- A fence at the left edge of a shear's table. Sheets are laid against it and pushed to the blades, and the operator reads off it how far he is from the cutting line.
- Datum: x from the machine's middle, y to the rear from the cutting line, z from the table.
- The guiding face lies at x = -1016, square to the cutting line.
- The table runs from y = -425 to -30. It has M6 threads, 10 mm deep, at x = -1026, y = -380 and -90.
- The side frame's shoulder begins at x = -1050, with its top at z = 10.
- A hold-down comes down beside the fence as far as x = -1012. Its toe passes above the fence's rear end and sinks to z = 11. Raised, it stands at 17, and the gap under it should pass no finger.
- Load: an operator pushing a sheet of up to 47 kg.
- 60 pieces a year.

Bright flat bar, 30 x 10 mm, is straight and smooth enough to guide a sheet as it comes. It is sawn to 390 mm, countersunk and engraved, and left unpainted, because sheets would scrape paint off.

- **10 mm high:** this lies level with the frame's shoulder and leaves 1 mm under the lowered toe. With the toe raised, the gap is 7 mm.
- **30 mm wide:** it nearly fills the strip between guiding face and shoulder; 4 mm stay free.
- **Length:** from the table's front edge to 35 mm before the cutting line, so a sheet is guided as soon as it lies on the table.
- **Two M6 countersunk screws,** 290 mm apart, keep the bar from turning. Their heads lie flush, so nothing catches on them.
- **Ticks every 10 mm,** 0.3 mm deep, count from the cutting line. They take up the outer 10 mm of the width, where the countersinks do not cut into them. All 38 ticks are alike, and without figures the operator could not read a distance without counting them from the end.
- **Figures 100, 200, 300 and 400,** 3 mm high, stand at the inner ends of their ticks, upright to the operator at the front, so he counts at most five ticks from a figure. The same graver cuts them, in straight strokes. The 100 clears the countersink beside it by 1.7 mm.

CAD program (FreeCAD, mm):

```python
"""Left side stop.

x runs from the guiding face, which lies at x = -1016 from the machine's middle; y runs from the cutting line and z from the table.
"""

from math import radians, tan
import FreeCAD as App
import Part
from FreeCAD import Vector

X = Vector(1, 0, 0)
Z = Vector(0, 0, 1)
LEFT, RIGHT = -1, 1
CLEAR = {4: 4.5, 5: 5.5, 6: 6.6, 8: 9, 10: 11, 12: 13.5, 16: 17.5}  # ISO 273 clearance holes
TOP_Y = (-425, -30)
ENGRAVE, GRAVER_ANGLE = 0.3, 60
SIDE_STOP_W = 30
SIDE_STOP_T = 10
SIDE_STOP_END = -35
FENCE_SCREW_IN = 10
SIDE_STOP_TICK_Y, SIDE_STOP_TICK_L, SIDE_STOP_PITCH = -50, 10, 10
SIDE_STOP_FIGURE_PITCH = 100
FIGURE_H, FIGURE_PITCH, FIGURE_GAP = 3, 3, 1  # the gap is to the tick's inner end
FIGURES = {  # the corners of their strokes, from the lower left
    "0": [(0, 0), (2, 0), (2, 3), (0, 3), (0, 0)],
    "1": [(1, 2), (2, 3), (2, 0)],
    "2": [(0, 3), (2, 3), (2, 2), (0, 0), (2, 0)],
    "3": [(0, 3), (2, 3), (1, 2), (2, 1), (2, 0), (0, 0)],
    "4": [(1.5, 0), (1.5, 3), (0, 1), (2, 1)],
}
SIDE_STOP_SCREW_Y = {LEFT: (-380, -90), RIGHT: (-190, -90)}
ARM_Y = (-2250, -235)


def block(x, y, z):
    """A box between two values on each axis."""
    return Part.makeBox(abs(x[1] - x[0]), abs(y[1] - y[0]), abs(z[1] - z[0]), Vector(min(x), min(y), min(z)))


def drill(shape, points, way, d, depth):
    return shape.cut([Part.makeCylinder(d / 2, depth, point, way) for point in points])


def lead_in(shape, points, way, d, edge=1):
    """Chamfers the mouths of holes."""
    return shape.cut([Part.makeCone(d / 2 + edge, d / 2, edge, point, way) for point in points])


def countersink(shape, points, way, thread, depth, sunk=0):
    """Clearance holes for ISO 10642 screws, whose heads lie flush or so far under the face."""
    shape = drill(shape, points, way, CLEAR[thread], depth)
    return lead_in(shape, points, way, thread, 0.62 * thread + sunk)


def groove(start, end):
    """What the graver takes out between two points of the top face."""
    way = end - start
    half = Z.cross(way).normalize() * (2 * ENGRAVE * tan(radians(GRAVER_ANGLE / 2)))
    corners = [start - half + Z * ENGRAVE, start - Z * ENGRAVE, start + half + Z * ENGRAVE]
    vee = Part.Face(Part.makePolygon(corners + corners[:1]))
    return vee.extrude(way)


def ticks(shape, places, length):
    """Engraves vee grooves into the top face, from each place along x."""
    return shape.cut([groove(place, place + X * length) for place in places])


def figures(shape, places):
    """Engraves into the top face, from each place along x, its distance from the cutting line."""
    strokes = []
    for place in places:
        for k, figure in enumerate(f"{-place.y:.0f}"):
            spots = [place + Vector(k * FIGURE_PITCH + u, v - FIGURE_H / 2, 0) for u, v in FIGURES[figure]]
            strokes += [groove(a, b) for a, b in zip(spots, spots[1:])]
    return shape.cut(strokes)


SIDE_STOP_FRONT = {LEFT: TOP_Y[0], RIGHT: ARM_Y[1] + 1}
side = LEFT

stop = block((0, side * SIDE_STOP_W), (SIDE_STOP_FRONT[side], SIDE_STOP_END), (0, SIDE_STOP_T))
stop = countersink(stop, [Vector(side * FENCE_SCREW_IN, y, SIDE_STOP_T) for y in SIDE_STOP_SCREW_Y[side]], -Z, 6, SIDE_STOP_T)
stop = ticks(stop, [Vector(side * SIDE_STOP_W, y, SIDE_STOP_T) for y in range(SIDE_STOP_TICK_Y, SIDE_STOP_FRONT[side], -SIDE_STOP_PITCH)], -side * SIDE_STOP_TICK_L)
figure_x = side * (SIDE_STOP_W - SIDE_STOP_TICK_L) + FIGURE_GAP
stop = figures(stop, [Vector(figure_x, y, SIDE_STOP_T) for y in range(-SIDE_STOP_FIGURE_PITCH, SIDE_STOP_FRONT[side], -SIDE_STOP_FIGURE_PITCH)])

result = stop
Part.show(result)
```
